Please design the earthed housing of an outdoor plug-in meter socket, 50,000 a year. Datum: wall plane, centre, y up. Bracket screws are M6 at y ±50. One-inch NPT conduits enter in line at top and bottom, sometimes 1 or 1-1/4 inch from behind. The meter seats on a 172 mm flange, mouth 156, back coned 45 degrees, for a locking ring.

Two insulating blocks, 23.2 x 126, stand at x ±36.5 with undersides 66.2 behind the meter's seat. M4 screws at (±34.5, ±54) reach 5.5 below them. Live screw heads hang 9.75 above those undersides and need 9.5 of air.

At (0, 28) an M5 x 20 screw and an arched saddle, 28.5 x 30.5, clamp a neutral of 8 to 38 mm2 and an 8 mm2 earth with 3 kN. Its flanks fall 12 degrees. Limits: seat 80 off the wall, 220 high.

Hubs, flange, bosses and a clamp seat in one earthed piece, at 50,000 a year, call for die casting in aluminium A380. Slides core the hubs, which are then threaded on the taper for 17 mm.

The blocks stand on shelves 6 mm off the wall, so the meter's seat comes at 72.2. The shelves are relieved behind to 3 mm, like the middle floor, to keep the casting even. Round feet stay under the M4 screws, giving 6 mm for their 5.5 mm of thread. The shelves are flat under the live heads, so the full 9.75 of air remains.

The neutral seat is serrated and falls outward at 12 degrees like the saddle. Its left groove is 1.2 deeper for the thicker wire. Ribs keep the saddle from turning, and the seat is cored from behind round a 10 mm post for the screw.

Facing grooves leave a 0.9 mm web round a rear knockout for 1 inch conduit. A larger one, for 1-1/4 inch, would leave too little flat floor for an ordinary locknut. The floor is flat for 45 mm, the locknut is about 55, and the blocks, 49.8 apart, bar a wider floor. So a 1-1/4 inch conduit must be reduced to 1 inch, the hubs' own size, in the wall, and enter by the same knockout.

The web cracks where it is thinnest, in mid-groove. So the grooves are centred on 35 mm, and the conduit, which measures 33.4, passes with 1.6 to spare. With the grooves' outer edges at 35.5 mm the hole would come out at 33.1, 0.3 too small. There is no larger knockout, as a fitter who broke it open could not fasten a conduit there.

The part in FreeCAD (millimetres):

```python
"""Bowl."""

import FreeCAD as App
import Part
from FreeCAD import Vector
from math import cos, radians, sin, tan

BLADE_PITCH = 73
MOUTH_D, FLANGE_D = 156, 172
FLANGE_T, WEDGE = 3.5, 45  # the flange's back is a cone, which the ring's lip climbs as it closes
HEIGHT, DRAFT, CORE_DRAFT, SLOPE, EDGE_R = 71, 1.5, 3, 15, 1  # the meter sits 1.2 above this height, on pads
WALL, FOOT_D = 2.5, 10
FLOOR, SHELF, SHELF_R, CHANNEL_W = 3, 6, 4, 47
PAD_R, PAD_W, PAD_H = 81, 3.6, 1.2
PADS = [(75.5, 3), (104.5, 3), (270, 6.5), (0, 68), (180, 68)]  # middle and span, degrees
FLAT_Y, FLAT_TOP = 73.5, 65
HUB_Z, THROAT_D = 37, 26.6  # the throat stops the conduit and keeps the wires off its end
HUB_D, HUB_END, HUB_CORE, THROAT_Y, THROAT_L, THROAT_BEVEL = 41, 96, 29, 75, 0.5, 40
HUB_THREAD = 33.1
HUB_BORE = 30.05
HUB_TAPER = 1 / 16
HUB_THREAD_L = 17
FIX_Y, FIX_D, FIX_BOSS_D, FIX_BOSS_H = 50, 7, 14, 1.5
KNOCKOUT_Y, KNOCKOUT_D, GROOVE_R = -11.5, 35, 1.2  # rear entry for 1 inch conduit, measured in mid-groove, where it cracks out
KNOCKOUT_WEB = 0.9  # between the groove and its mate in the back; a blow cracks it
ARROW_Y, ARROW_W, ARROW_H = 64, 4, 0.8
NEUTRAL_Y, RIB_X, RIB_T, RIB_L, RIB_TOP, RIB_R = 28, 13, 3.4, 22, 26, 0.8
SEAT_L, SEAT_Z, SEAT_T, TEETH, TOOTH_PITCH, TOOTH_H = 21, 16.5, 5, 8, 2.5, 0.7  # serrated neutral seat
SEAT_STEP, LAND_W, POST_D = 1.2, 8, 10  # its left groove is deeper, for the thicker wire
WELL_X = -2
WELL_Y = 54
PLAY = 0.3
SADDLE_L = 30.5
SADDLE_BENDS = [(6, 12, 5.5), (6, 16, 2.4), (3, 35, 2)]  # half the ridge, shoulder and ear: radius, angle and the straight after it
SADDLE_T = 2
SADDLE_GAP = 2.3
BLOCK_SCREW = (4, 0.7, 16)
NEUTRAL_SCREW = (5, 0.8, 20)
JAW_AT = BLADE_PITCH / 2
SADDLE_Z = SEAT_Z + TOOTH_H + SADDLE_GAP
SEAT_FALL = (RIB_X - LAND_W / 2) * tan(radians(SADDLE_BENDS[0][1]))  # the grooves slope like the saddle's flanks
BLOCK_SCREWS = [(i * (JAW_AT + WELL_X), j * WELL_Y) for i, j in ((1, 1), (1, -1), (-1, -1), (-1, 1))]
FLOOR_TAPS = [*[(at, BLOCK_SCREW[0], SHELF) for at in BLOCK_SCREWS], ((0, NEUTRAL_Y), NEUTRAL_SCREW[0], SEAT_Z)]  # place, thread, depth
ORIGIN, X, Y, Z = Vector(0, 0, 0), Vector(1, 0, 0), Vector(0, 1, 0), Vector(0, 0, 1)


def prism(points, along):
    """Straight-sided outline, extruded along a vector."""
    return Part.Face(Part.makePolygon([*points, points[0]])).extrude(along)


def rounded(corners):
    """Closed outline through the corners, each a point and the radius that rounds it."""
    stops = []
    for i, (point, radius) in enumerate(corners):
        back = (corners[i - 1][0] - point).normalize()
        ahead = (corners[(i + 1) % len(corners)][0] - point).normalize()
        half = back.getAngle(ahead) / 2
        setback = radius / tan(half)
        middle = (back + ahead).normalize() * (radius / sin(half) - radius)
        stops.append((point + back * setback, point + middle, point + ahead * setback))
    edges = []
    for i, (start, middle, end) in enumerate(stops):
        edges.append(Part.LineSegment(stops[i - 1][2], start).toShape())
        if corners[i][1]:
            edges.append(Part.Arc(start, middle, end).toShape())
    return Part.Wire(edges)


def block_outline(x, y, width, length, radius, z, inset):
    """Rectangle with rounded corners, about (x, y)."""
    w, l = width / 2 - inset, length / 2 - inset
    r = radius - inset if radius else 0
    return rounded([(Vector(x + i * w, y + j * l, z), r) for i, j in ((1, 1), (-1, 1), (-1, -1), (1, -1))])


def boss_outline(z, inset):
    """Slot that joins the upper fixing boss to the neutral seat."""
    r = FIX_BOSS_D / 2 - inset
    near, far = Vector(0, FIX_Y - FIX_BOSS_D, z), Vector(0, FIX_Y, z)
    return Part.Wire([
        Part.LineSegment(near + X * r, far + X * r).toShape(),
        Part.Arc(far + X * r, far + Y * r, far - X * r).toShape(),
        Part.LineSegment(far - X * r, near - X * r).toShape(),
        Part.Arc(near - X * r, near - Y * r, near + X * r).toShape(),
    ])


def rim_point(angle, radius, along, z):
    """Point at an angle and radius on the rim, moved along the tangent."""
    c, s = cos(radians(angle)), sin(radians(angle))
    return Vector(radius * c - along * s, radius * s + along * c, z)


def pad_outline(middle, span, z, inset):
    """Slot along the rim."""
    r, first, last = PAD_W / 2 - inset, middle - span / 2, middle + span / 2
    outer = [rim_point(angle, PAD_R + r, 0, z) for angle in (first, middle, last)]
    inner = [rim_point(angle, PAD_R - r, 0, z) for angle in (last, middle, first)]
    return Part.Wire([
        Part.Arc(*outer).toShape(),
        Part.Arc(outer[2], rim_point(last, PAD_R, r, z), inner[0]).toShape(),
        Part.Arc(*inner).toShape(),
        Part.Arc(inner[2], rim_point(first, PAD_R, -r, z), outer[0]).toShape(),
    ])


def drafted(outline, sizes, z, height, draft):
    """Solid that stands on an outline at height z and narrows by its draft."""
    return Part.makeLoft([outline(*sizes, z, 0), outline(*sizes, z + height, height * tan(radians(draft)))], True, True)


def wall_r(z):
    """Inside radius of the bowl at height z."""
    return MOUTH_D / 2 - (HEIGHT - z) * tan(radians(DRAFT))


def hub_cones(start, end, start_d, end_d):
    """A cone in each hub, from y = start out to y = end."""
    return [Part.makeCone(start_d / 2, end_d / 2, end - start, Vector(0, side * start, HUB_Z), Vector(0, side, 0)) for side in (1, -1)]


def bowl_room():
    """The inside of the bowl: two shelves, a sunk channel between them, and a flat at each hub."""
    # the cone's seam is turned to a hub, clear of the shelves
    room = Part.makeCone(wall_r(FLOOR), wall_r(HEIGHT), HEIGHT - FLOOR, Vector(0, 0, FLOOR)).rotated(ORIGIN, Z, 90)
    side, y = CHANNEL_W / 2, -FLANGE_D / 2
    shelf = prism([
        Vector(side, y, FLOOR),
        Vector(FLANGE_D, y, FLOOR),
        Vector(FLANGE_D, y, SHELF),
        Vector(side + (SHELF - FLOOR) * tan(radians(SLOPE)), y, SHELF),
    ], Vector(0, FLANGE_D, 0))
    room = room.cut([shelf, shelf.mirror(ORIGIN, X)])
    room = room.makeFillet(SHELF_R, [e for e in room.Edges if abs(e.CenterOfMass.z - SHELF) < 0.01 and isinstance(e.Curve, Part.Circle)])
    x = -MOUTH_D / 2
    flat = prism([
        Vector(x, FLAT_Y, 0),
        Vector(x, FLANGE_D, 0),
        Vector(x, FLANGE_D, FLAT_TOP),
        Vector(x, FLAT_Y + FLAT_TOP * tan(radians(DRAFT)), FLAT_TOP),
    ], Vector(MOUTH_D, 0, 0))
    room = room.cut([flat, flat.mirror(ORIGIN, Y)])
    return room.makeFillet(EDGE_R, [e for e in room.Edges if abs(e.CenterOfMass.z - FLOOR) < 0.01])


def neutral_seat():
    """Stepped, serrated seat of the neutral clamp."""
    seat = drafted(block_outline, (0, NEUTRAL_Y, 2 * RIB_X, SEAT_L, 0), FLOOR, SEAT_Z - FLOOR, DRAFT)
    for side, z in ((1, SEAT_Z), (-1, SEAT_Z - SEAT_STEP)):
        inner, outer = Vector(side * LAND_W / 2, 0, z), Vector(side * RIB_X, 0, z - SEAT_FALL)
        groove = prism([inner, outer, Vector(outer.x, 0, SADDLE_Z), Vector(inner.x, 0, SADDLE_Z)], Vector(0, SEAT_L, 0))
        seat = seat.cut(groove.translated(Vector(0, NEUTRAL_Y - SEAT_L / 2, 0)))
        teeth = []
        for i in range(TEETH):
            at = inner + Vector(0, NEUTRAL_Y + (i - (TEETH - 1) / 2) * TOOTH_PITCH, 0)
            teeth.append(prism([at - Y * TOOTH_H, at + Y * TOOTH_H, at + Z * TOOTH_H], outer - inner))
        seat = seat.fuse(teeth)
    return seat


def bowl_casting():
    """The bowl as it leaves the die, with every hole cored."""
    rim, keel = HEIGHT - FLANGE_T, CHANNEL_W / 2 + WALL
    neck = rim - (FLANGE_D / 2 - wall_r(rim) - WALL) * tan(radians(WEDGE))
    outside = rounded([
        (Vector(0, 0, 0), 0),
        (Vector(wall_r(0) + WALL, 0, 0), EDGE_R),
        (Vector(wall_r(neck) + WALL, 0, neck), EDGE_R),
        (Vector(FLANGE_D / 2, 0, rim), 0),
        (Vector(FLANGE_D / 2, 0, HEIGHT), EDGE_R),
        (Vector(0, 0, HEIGHT), 0),
    ])
    bowl = Part.Face(outside).revolve(ORIGIN, Z, 360)
    # the back is relieved under the shelves, round four feet
    y = -FLANGE_D / 2
    relief = Part.Face(rounded([
        (Vector(keel, y, 0), 0),
        (Vector(FLANGE_D, y, 0), 0),
        (Vector(FLANGE_D, y, FLOOR), 0),
        (Vector(keel + EDGE_R, y, FLOOR), EDGE_R),
    ])).extrude(Vector(0, FLANGE_D, 0))
    bowl = bowl.cut([relief, relief.mirror(ORIGIN, X)])
    foot_r = FOOT_D / 2
    bowl = bowl.fuse([Part.makeCone(foot_r, foot_r + FLOOR * tan(radians(SLOPE)), FLOOR, Vector(*at, 0)) for at in BLOCK_SCREWS])
    # conduit hubs
    for hub in hub_cones(FLAT_Y, HUB_END, HUB_D, HUB_D - 2 * (HUB_END - FLAT_Y) * tan(radians(DRAFT))):
        bowl = hub.fuse(bowl)
    bowl = bowl.makeFillet(WALL / 2, [e for e in bowl.Edges if SHELF < e.CenterOfMass.z < neck and isinstance(e.Curve, Part.BSplineCurve)])
    bowl = bowl.cut(bowl_room())
    for d, start, end in ((HUB_CORE, HUB_END, HUB_END - HUB_THREAD_L), (THROAT_D - 2 * PLAY, HUB_END - HUB_THREAD_L, FLAT_Y)):
        bowl = bowl.cut(hub_cones(end, start, d - 2 * (start - end) * tan(radians(DRAFT)), d))
    # rim, with the pads on which the meter sits
    bowl = bowl.makeFillet(EDGE_R, [e for e in bowl.Edges if abs(e.CenterOfMass.z - HEIGHT) < 0.01 and e.Curve.Radius < MOUTH_D / 2 + 0.01])
    bowl = bowl.fuse([drafted(pad_outline, pad, HEIGHT, PAD_H, SLOPE) for pad in PADS])
    # floor: fixing bosses, the arrow toward the supply, and the knockout
    boss_r, fix_r, fix_h = FIX_BOSS_D / 2, FIX_D / 2, FLOOR + FIX_BOSS_H
    bowl = bowl.fuse([
        Part.makeCone(boss_r, boss_r - FIX_BOSS_H * tan(radians(SLOPE)), FIX_BOSS_H, Vector(0, -FIX_Y, FLOOR)),
        drafted(boss_outline, (), FLOOR, FIX_BOSS_H, SLOPE),
    ])
    bowl = bowl.cut([Part.makeCone(fix_r, fix_r + fix_h * tan(radians(CORE_DRAFT)), fix_h, Vector(0, side * FIX_Y, 0)) for side in (1, -1)])
    w = ARROW_W / 2
    arrow = [(-w / 2, -w), (w / 2, -w), (w / 2, 0), (w, 0), (0, w), (-w, 0), (-w / 2, 0)]
    bowl = bowl.fuse(prism([Vector(x, ARROW_Y + y, FLOOR) for x, y in arrow], Vector(0, 0, ARROW_H)))
    bowl = bowl.cut([Part.makeTorus(KNOCKOUT_D / 2, GROOVE_R, Vector(0, KNOCKOUT_Y, z))
                     for z in (FLOOR, FLOOR - KNOCKOUT_WEB - 2 * GROOVE_R)])
    # neutral clamp: a stepped, serrated seat between two ribs, and ledges for the saddle's ears
    clamp = [neutral_seat()]
    for x in (-RIB_X, RIB_X):
        clamp.append(drafted(block_outline, (x, NEUTRAL_Y, RIB_T, SADDLE_L, 2 * RIB_R), FLOOR, SADDLE_Z + saddle_low() - FLOOR, DRAFT))
        rib = drafted(block_outline, (x, NEUTRAL_Y, RIB_T, RIB_L, 2 * RIB_R), FLOOR, RIB_TOP - FLOOR, DRAFT)
        clamp.append(rib.makeFillet(RIB_R, [e for e in rib.Edges if e.CenterOfMass.z > RIB_TOP - 0.01]))
    bowl = bowl.fuse(clamp).removeSplitter()
    # it is cored from behind, round the screw's post
    depth = SEAT_Z - SEAT_T
    core = drafted(block_outline, (0, NEUTRAL_Y, 2 * RIB_X - RIB_T, SEAT_L - 2 * WALL, WALL), 0, depth, CORE_DRAFT)
    post = Part.makeCone(POST_D / 2 - depth * tan(radians(DRAFT)), POST_D / 2, depth, Vector(0, NEUTRAL_Y, 0))
    bowl = bowl.cut(core.cut(post))
    for at, d, depth in FLOOR_TAPS:
        r = 0.75 * d / 2
        bowl = bowl.cut(Part.makeCone(r - depth * tan(radians(DRAFT)), r, depth, Vector(*at, 0)))
    return bowl


def hub_bore():
    """Diameter and depth along a hub before it is threaded: lead-in, taper, and the throat with a bevel on each side."""
    throat, widen = HUB_END - THROAT_Y - THROAT_L, 2 * tan(radians(THROAT_BEVEL))
    foot = throat - (HUB_BORE - throat * HUB_TAPER - THROAT_D) / widen
    lead = (HUB_THREAD - HUB_BORE) / 2
    return [(HUB_THREAD, 0), (HUB_BORE - lead * HUB_TAPER, lead), (HUB_BORE - foot * HUB_TAPER, foot), (THROAT_D, throat), (THROAT_D, throat + THROAT_L),
            (THROAT_D + (THROAT_Y - FLAT_Y) * widen, HUB_END - FLAT_Y)]


def saddle_low():
    """Height of the saddle's lowest corner, at the end of an ear, from the underside of its ridge."""
    (ridge, slope, straight), *bends = SADDLE_BENDS
    z = (ridge + SADDLE_T / 2) / cos(radians(slope)) - ridge
    straight += (ridge + SADDLE_T / 2) * tan(radians(slope))
    for radius, angle, after in [*bends, (0, 0, 0)]:
        setback = (radius + SADDLE_T / 2) * tan(radians(angle / 2))
        z -= (straight + setback) * sin(radians(slope))
        slope, straight = slope + angle, setback + after
    return z - SADDLE_T / 2 * cos(radians(slope))


bowl = bowl_casting()
profile = [(0, FLAT_Y), (0, HUB_END), *[(d / 2, HUB_END - depth) for d, depth in hub_bore()], (0, FLAT_Y)]
bore = Part.Face(Part.makePolygon([Vector(x, y, HUB_Z) for x, y in profile])).revolve(Vector(0, 0, HUB_Z), Y, 360)
bowl = bowl.cut([bore, bore.mirror(ORIGIN, Y)])
bowl = bowl.cut(hub_cones(HUB_END - HUB_THREAD_L, HUB_END, HUB_THREAD - HUB_THREAD_L * HUB_TAPER, HUB_THREAD))
for at, d, depth in FLOOR_TAPS:
    bowl = bowl.cut(Part.makeCylinder(d / 2, depth, Vector(*at, 0)))

result = bowl
Part.show(result)
```
